Each of a robot's three axes finds its zero when something on the carriage blocks a slotted optical sensor. Take heights from the rail's seat and sideways distances from the middle of the sensor's slot. The carriage's end face spans at least 16 to 24 mm in height and has two M3 threads at 20 mm, 8 and 16 mm to one side. The slot is 5 mm wide, open at the top, from 6 to 15 mm high, and its housing is 7 mm long with the light beam halfway. At the end of travel the housing starts 11 mm from the face on two axes and 7 mm on the third. The rail's top is at 10 mm and passes underneath. One design should serve all three axes, so 900 a year.

The farthest light beam lies 11 + 3.5 = 14.5 mm from the carriage, so a blade reaching 16 mm is long enough on every axis. I make an angle from 1.5 mm DC01, laser cut, folded once and zinc plated.

The blade lies in the slot's mid-plane with 1.75 mm free on either side. Its lower edge is at 11 mm: 4 mm down into the slot, yet 1 mm above the rail. The light beam's height isn't given, and it must be 12 mm or more: a beam at the slot's mid-height, 10.5 mm, would pass under the blade. Check it on the sensor's drawing before the flags are cut. The foot is only 8 mm high, from 16 to 24 mm, to stay on the carriage's face, and has two 3.4 mm holes for M3 screws. For the first 5 mm from the face the blade is cut back to the same height, so the fold is short and only the free end hangs low.

The part in FreeCAD (millimetres):

```python
"""Home flag. The foot lies on x = 0; the blade runs along x through the sensor's slot."""

import math

import FreeCAD as App
import Part
from FreeCAD import Vector

SHEET = 1.5
BEND_R = 1.5
CLEARANCE = {2.5: 2.9, 3: 3.4, 4: 4.5, 5: 5.5, 6: 6.6}  # ISO 273, medium
RAIL_H = 10
BLOCK_TOP = 16
FLAG_REACH = 16
FLAG_HOLES = (-8, -16)
FLAG_HOLE_Z = 20
LEFT = Vector(-1, 0, 0)


def block(x0, x1, y0, y1, z0, z1):
    return Part.makeBox(x1 - x0, y1 - y0, z1 - z0, Vector(x0, y0, z0))


def drill(shape, points, way, d, depth):
    """Holes in a face that looks along way."""
    return shape.cut([Part.makeCylinder(d / 2, depth, Vector(*p), way * -1) for p in points])


def folded(reach, side, end, z, t=SHEET):
    """Section of a bent sheet with its outer faces on y = side and x = 0."""
    outer_r = BEND_R + t
    cx, cy = outer_r, side - outer_r  # bend axis

    def on_bend(r):
        return Vector(cx - r * math.sqrt(0.5), cy + r * math.sqrt(0.5), z)

    a = Vector(reach, side, z)
    b = Vector(cx, side, z)
    c = Vector(0, cy, z)
    d = Vector(0, end, z)
    e = Vector(t, end, z)
    f = Vector(t, cy, z)
    g = Vector(cx, side - t, z)
    h = Vector(reach, side - t, z)
    edges = [
        Part.LineSegment(a, b).toShape(),
        Part.Arc(b, on_bend(outer_r), c).toShape(),
        Part.LineSegment(c, d).toShape(),
        Part.LineSegment(d, e).toShape(),
        Part.LineSegment(e, f).toShape(),
        Part.Arc(f, on_bend(BEND_R), g).toShape(),
        Part.LineSegment(g, h).toShape(),
        Part.LineSegment(h, a).toShape(),
    ]
    return Part.Face(Part.Wire(edges))


section = folded(FLAG_REACH, SHEET / 2, FLAG_HOLES[1] - 4, RAIL_H + 1)
flag = section.extrude(Vector(0, 0, FLAG_HOLE_Z + 3 - RAIL_H))
flag = flag.cut(block(-1, 5, FLAG_HOLES[1] - 5, 2, 0, BLOCK_TOP))
flag = drill(flag, [(0, y, FLAG_HOLE_Z) for y in FLAG_HOLES], LEFT, CLEARANCE[3], SHEET)

result = flag.removeSplitter()
Part.show(result)
```
